Design the tread for the wheels of an indoor robot that steers by scrubbing its four fixed wheels sideways over hard floors and carpet. The wheel's rim is 63 mm across and 18 wide, with a groove in its middle that is 2 deep, 9 wide at the mouth and 5 at the bottom; the axle runs 39 mm above the ground, and a guard curves round it at 43 mm radius, with a tab at each end that comes to 42 mm from the axle's centre. Each wheel drives with up to 0.53 N m and may carry 110 N, and 400 are needed a year.

Scrubbing tries to roll the tread off sideways, so grip on the rim matters as much as grip on the floor. The ring is natural rubber, 78 outside as moulded and about 79.2 once stretched. That lifts the axle about 0.6 above its 39, which does no harm, as all four wheels rise alike. It leaves 3.4 to the guard's curve and 2.4 to its tabs.

Its bore is 61.5, so it is stretched by 1.5, or 2.4%, over the 63 rim. A rib inside fills the groove and locks it sideways. At the rim the drive torque is 0.53 / 0.0315 = 17 N, which the stretched fit has to hold.

400 a year justify a simple two-plate press mould. It parts in the middle of the tread, which is also the middle of the rib. The rib's 45° flanks then draw from both halves. The tread's edges are rounded to R1.2.

The part in OpenSCAD (millimetres):

```openscad
// Tyre.

$fn = 192;

TYRE_D = 78;
RIM_D = 63;
WHEEL_W = 18;
TYRE_R = 1.2;
TYRE_RIB_H = 2;  // the tyre's rib in the rim's groove
TYRE_RIB_W = 9;
TYRE_STRETCH = 1.5;  // on the diameter

// The rim's outline, with its groove, from the inner face to the outer.
function rim_line(radius) =
    let (a = (WHEEL_W - TYRE_RIB_W) / 2, b = (WHEEL_W + TYRE_RIB_W) / 2)
    [
        [radius, 0],
        [radius, a],
        [radius - TYRE_RIB_H, a + TYRE_RIB_H],
        [radius - TYRE_RIB_H, b - TYRE_RIB_H],
        [radius, b],
        [radius, WHEEL_W]
    ];

// A rounded corner, clockwise from the angle start.
function corner(centre, r, start) =
    [for (i = [0:12]) let (t = start - i * 90 / 12) centre + r * [cos(t), sin(t)]];

module tyre() {
    rotate_extrude()
        polygon(concat(
            rim_line((RIM_D - TYRE_STRETCH) / 2),
            corner([TYRE_D / 2 - TYRE_R, WHEEL_W - TYRE_R], TYRE_R, 90),
            corner([TYRE_D / 2 - TYRE_R, TYRE_R], TYRE_R, 0)
        ));
}

tyre();
```
